An instrument deck is raised by hand on two upright tubes, 35 mm square, and each needs a guide that stands on a 40 mm wide rail. Heights are from the rail's top. The upright's lower end rests 28 mm below it, in a pocket of the rail, and rises by 80 mm. An M8 hand knob must clamp the upright at any height, from the outer front corner, and an M6 screw facing forward must end the lift, 111 mm up. Both turn in nuts that are welded on outside the guide, over clearance holes, and the M6 screw's tip runs in a slot of the upright, 7 mm wide. The left and right guides face opposite ways. A cross slope pushes each upright sideways with 104 N, up to 479 mm above the rail. Rain runs down the tubes. Forty are needed a year.

At the rail the push makes 104 N × 479 mm = 50 N m. Square S235 tube of 40 × 1.5 mm has a section modulus of 2,860 mm³, so it sees 17 MPa. Its 37 mm bore leaves 1 mm on each side of the upright, which passes the tubes' tolerances and the inner seam.

The length of 127 mm comes from the lift. Fully raised, the upright's end is 52 mm above the rail, so 75 mm stays inside, about twice its width.

The knob's 9 mm hole goes through one corner, 88 mm up. Pressed there, the upright should seat against the two far walls and lose its play both ways, and 36 mm of it is still below the knob at full lift. As drawn, the stop screw is in the way: the upright has to move 1 mm sideways to reach the wall, and its 7 mm slot leaves the M6 screw only 0.5 mm on each side. The slot must be 9 mm wide, which leaves 1.5 mm; the sleeve stays as it is.

Two neighbouring faces have a 6.6 mm hole for the stop screw. Turned by 90 degrees, the same sleeve then serves left and right. It is sawn, drilled and welded to the rail.

The part in build123d (millimetres):

```python
"""Sleeve."""

from build123d import *

clear_of = {3: 3.4, 4: 4.5, 5: 5.5, 6: 6.6, 8: 9, 10: 11, 12: 13}
tube_t = 2
rail = (40, 30)
sleeve = 40
rail_z = 445
sleeve_top = 602
knob_z = 563
sleeve_t = 1.5  # a bore of 37 passes the upright at the tubes' tolerances, beside its seam
lift_stop_z = 586
rail_top = rail_z + rail[1]
LOW = (Align.CENTER, Align.CENTER, Align.MIN)
CUT = Mode.SUBTRACT


def rod(d, start, end, at=((0, 0),), along="z", mode=Mode.ADD):
    """Cylinders from start to end along one axis; at gives the other two coordinates, in the order x, y, z."""
    low, length = min(start, end), abs(end - start)
    place = {"x": lambda a, b: Pos(low, a, b) * Rot(0, 90, 0), "y": lambda a, b: Pos(a, low, b) * Rot(-90, 0, 0), "z": lambda a, b: Pos(a, b, low)}[along]
    with Locations(*[place(*p) for p in at]):
        Cylinder(d / 2, length, align=LOW, mode=mode)


def box_tube(w, h, length, t=tube_t):
    with BuildPart() as p:
        with BuildSketch():
            RectangleRounded(w, h, 2 * t)
            RectangleRounded(w - 2 * t, h - 2 * t, t, mode=CUT)
        extrude(amount=length)
    return p.part


with BuildPart() as p:
    add(box_tube(sleeve, sleeve, sleeve_top - rail_top, sleeve_t))
    with Locations(Plane((0, 0, knob_z - rail_top), z_dir=(1, 1, 0))):
        Cylinder(clear_of[8] / 2, sleeve, align=LOW, mode=CUT)
    for along in "xy":  # the lift's stop screw takes the hole that faces forward
        rod(clear_of[6], 0, sleeve, [(0, lift_stop_z - rail_top)], along, CUT)

result = p.part
```
